The front half of a waist winch's housing closes over the drive and holds the webbing that hangs the winch from the wearer's shoulder. From the drum's axis and middle (z outward, y up) the rear half's outline runs from z −48 to 84 and y −28 to 32 on the axis plane (up to 35 over the motor, down to −33 at the plug), with a lip 1.5 mm high and 0.9 thick, 1.1 inside its skin, and M3 screws join the halves at (z, y) = (−39, −18) and (−39, 22) from behind and (69.5, −12.5) from the front. The webbing takes M3 screws at (−31, 2) and (26, −5) and pulls up with at most 150 N at z 12; the drive's 6 mm plate, screwed to the rear half, ends 21 mm ahead of the axis at z 12.5 and has its lower edge at y −19.5, a 43 mm motor at z 38 to 64 needs air, a 35 mm plug enters from below, an 8 mm lead leaves through the outer end at y 8 in a grommet that needs an 11 mm hole, and 20 shells are needed a year.

Two screws share the shoulder's 150 N unevenly. The pull acts at z 12, so the outer one takes 150 × 43 / 57 = 113 N and the inner one 37 N. Both go into melted-in inserts in 8 mm bosses that run 7.2 mm deep, since threads cut in nylon would wear when the webbing is changed. The bosses stand 1.5 mm proud of the front, which is 27 mm from the axis.

The shell is sintered in PA12 with 2 mm walls, as 20 a year don't carry a mould. Its rim has a rebate 1.7 mm deep for the lip, with 0.2 mm to spare for two printed parts. A small pad stops 0.3 mm short of the drive's plate: it doesn't force the plate when the shell is closed, but stops it if it works forward. If the plate tips, its front end sinks onto a ledge 0.2 mm below. Seven slots over the motor let air in.

CAD program (build123d, mm):

```python
"""Right front shell."""

import functools
import math
from build123d import *

SHELL_IN, SHELL_OUT = -48, 84
SHELL_D, SHELL_H, SHELL_RISE, SHELL_FACET, WALL = 54, 60, 2, 14, 2
NOSE_R, BARREL_R, BARREL_FROM, BARREL_BLEND, END_EDGE = 6, 17, 30, 12, 5
LIP_H, PRINT_GAP = 1.5, 0.2
VENT_Z, VENT_L, VENT_W, VENT_ANGLES = 55, 6, 2.4, [*range(16, 83, 11), *range(98, 132, 11), *range(205, 240, 11)]
HUMP_R, HUMP_H = 28, 3
COLLAR_L, COLLAR_D, COLLAR_DROP = 58, 48, 33
CLOSE_HOLES = [(-39, -18), (-39, 22)]
END_SCREW, STRAP_SCREWS = (69.5, -12.5), [(-31, 2), (26, -5)]
BOSS_D, STRAP_BOSS_H = 8, 1.5
LEAD_Y = 8
GROMMET_D = 11
SPOOL_HALF = 9.5
CASE_DROP = 20
BEARING_PLATE_T = 6
FRAME_HALF, FRAME_DROP, FRAME_HOLES = 21, 19.5, (-3, 5)
COVER_D = 35
M3_CLEAR = 3.4
M3_HEAD_ROOM = 6
INSERT_D = 4
INSERT_L = 4
PLATE_FACE = SPOOL_HALF + BEARING_PLATE_T
SHELL_HALF = SHELL_D / 2
STRAP_X = SHELL_HALF + STRAP_BOSS_H
BOTTOM = (Align.CENTER, Align.CENTER, Align.MIN)
TOP = (Align.CENTER, Align.CENTER, Align.MAX)


def sin(degrees):
    return math.sin(math.radians(degrees))


def cos(degrees):
    return math.cos(math.radians(degrees))


def shell_section(inset, corner):
    a, b, facet = SHELL_HALF - inset, SHELL_H / 2 - inset, SHELL_FACET - (2 - math.sqrt(2)) * inset
    with BuildSketch() as section:
        with Locations((0, SHELL_RISE)):
            Rectangle(2 * a, 2 * b)
        chamfer(section.vertices(), facet)
        fillet(section.vertices(), corner - inset)
    return section.face()


@functools.cache
def shell_body(inset):
    """The winch's skin, or what lies so far inside it: angular over spool and gears, round over the motor."""
    nose, barrel = shell_section(inset, NOSE_R), shell_section(inset, BARREL_R)
    with BuildPart() as body:
        extrude(Pos(0, 0, SHELL_IN + inset) * nose, amount=BARREL_FROM - SHELL_IN - inset)
        loft([Pos(0, 0, BARREL_FROM) * nose, Pos(0, 0, BARREL_FROM + BARREL_BLEND) * barrel])
        extrude(Pos(0, 0, BARREL_FROM + BARREL_BLEND) * barrel, amount=SHELL_OUT - inset - BARREL_FROM - BARREL_BLEND)
        chamfer(body.faces().sort_by(Axis.Z)[0].edges(), END_EDGE - 0.6 * inset - 0.5)
        fillet(body.faces().sort_by(Axis.Z)[-1].edges(), END_EDGE + 2 - inset)
    return body.part


def across(x, *places):
    """Places (z, y) on the plane at x, for features that point toward +x."""
    return Locations([Location((x, y, z), (0, 90, 0)) for z, y in places])


@functools.cache
def shell_blank():
    """Both shells in one, with collar, vents and the lead's hole."""
    skin, room = shell_body(0), shell_body(WALL)
    with BuildPart() as hump:
        with Locations(Location((0, SHELL_RISE + SHELL_H / 2 + HUMP_H - HUMP_R, VENT_Z), (0, 90, 0))):
            Sphere(HUMP_R, rotation=(0, 0, -90))
        split(bisect_by=Plane.ZX.offset(SHELL_RISE + SHELL_H / 2 - 2 * WALL))
    with BuildPart() as shell:
        add(skin)
        for drop, shrink in ((SHELL_H / 2 - SHELL_FACET, 0), (COLLAR_DROP, 5)):
            with BuildSketch(Plane.XZ.offset(drop)):
                SlotOverall(COLLAR_L - shrink, COLLAR_D - shrink, rotation=90)
        loft()
        fillet(shell.faces().sort_by(Axis.Y)[0].edges(), 1.5)
        add(hump.part)
        add(room, mode=Mode.SUBTRACT)
        with BuildSketch(Plane.XZ.offset(CASE_DROP)):
            Circle(COVER_D / 2 + PRINT_GAP)
        extrude(amount=COLLAR_DROP, mode=Mode.SUBTRACT)
        with BuildSketch(*(Plane((0, SHELL_RISE, VENT_Z), x_dir=(0, 0, 1), z_dir=(-cos(a), sin(a), 0)) for a in VENT_ANGLES)):
            SlotOverall(VENT_L, VENT_W)
        extrude(amount=SHELL_H, mode=Mode.SUBTRACT)
        with Locations((0, LEAD_Y, SHELL_OUT)):
            Hole(GROMMET_D / 2, 2 * WALL)
    return shell.part


def shell_lip(outer, inner, height):
    outside, inside = shell_body(outer), shell_body(inner)
    with BuildPart() as lip:
        add(outside)
        add(inside, mode=Mode.SUBTRACT)
        with Locations((-height / 2, 0, 0)):
            Box(height, 3 * SHELL_H, 3 * SHELL_OUT, mode=Mode.INTERSECT)
    return lip.part


def shell_posts(side):
    """The posts that the closing screws pass, and the ledge under the bearing plate."""
    skin = shell_body(WALL / 4)
    with BuildPart() as posts:
        with across(side * SHELL_HALF / 2, *CLOSE_HOLES, END_SCREW):
            Cylinder(BOSS_D / 2, SHELL_HALF)
        with Locations((side * (FRAME_HALF - 1), -FRAME_DROP - PRINT_GAP, PLATE_FACE - 2.5)):
            Box(11, 8, 5, align=(Align.CENTER, Align.MAX, Align.CENTER))
        add(skin, mode=Mode.INTERSECT)
    return posts.part


BOSS_IN, SCREW_SEAT, FRAME_Z = FRAME_HALF + 0.3, 4, SPOOL_HALF + BEARING_PLATE_T / 2


@functools.cache
def front_shell():
    blank, posts, rebate = shell_blank(), shell_posts(-1), shell_lip(WALL / 2 - PRINT_GAP / 2, WALL + 0.3, LIP_H + PRINT_GAP)
    with BuildPart() as shell:
        add(blank)
        split(bisect_by=Plane.YZ, keep=Keep.BOTTOM)
        add(rebate, mode=Mode.SUBTRACT)
        add(posts)
        with across(-STRAP_X, *STRAP_SCREWS):
            Cylinder(BOSS_D / 2, STRAP_X - BOSS_IN, align=BOTTOM)
            Cylinder(INSERT_D / 2, INSERT_L + 1.5, align=BOTTOM, mode=Mode.SUBTRACT)
        with BuildSketch(Plane.YZ.offset(-BOSS_IN)):
            SlotCenterPoint((sum(FRAME_HOLES) / 2, FRAME_Z), (FRAME_HOLES[1], FRAME_Z), BEARING_PLATE_T)
        extrude(amount=BOSS_IN + 1 - SHELL_HALF)
        with across(0, *CLOSE_HOLES):
            Cylinder(INSERT_D / 2, INSERT_L + 1.5, align=TOP, mode=Mode.SUBTRACT)
        with across(-SCREW_SEAT, END_SCREW):
            Cylinder(M3_CLEAR / 2, 2 * SCREW_SEAT, mode=Mode.SUBTRACT)
            Cylinder(M3_HEAD_ROOM / 2, SHELL_HALF, align=TOP, mode=Mode.SUBTRACT)
    return shell.part


part = front_shell()

with BuildPart() as piece:
    mirror(part, about=Plane.YZ)

result = piece.part
```
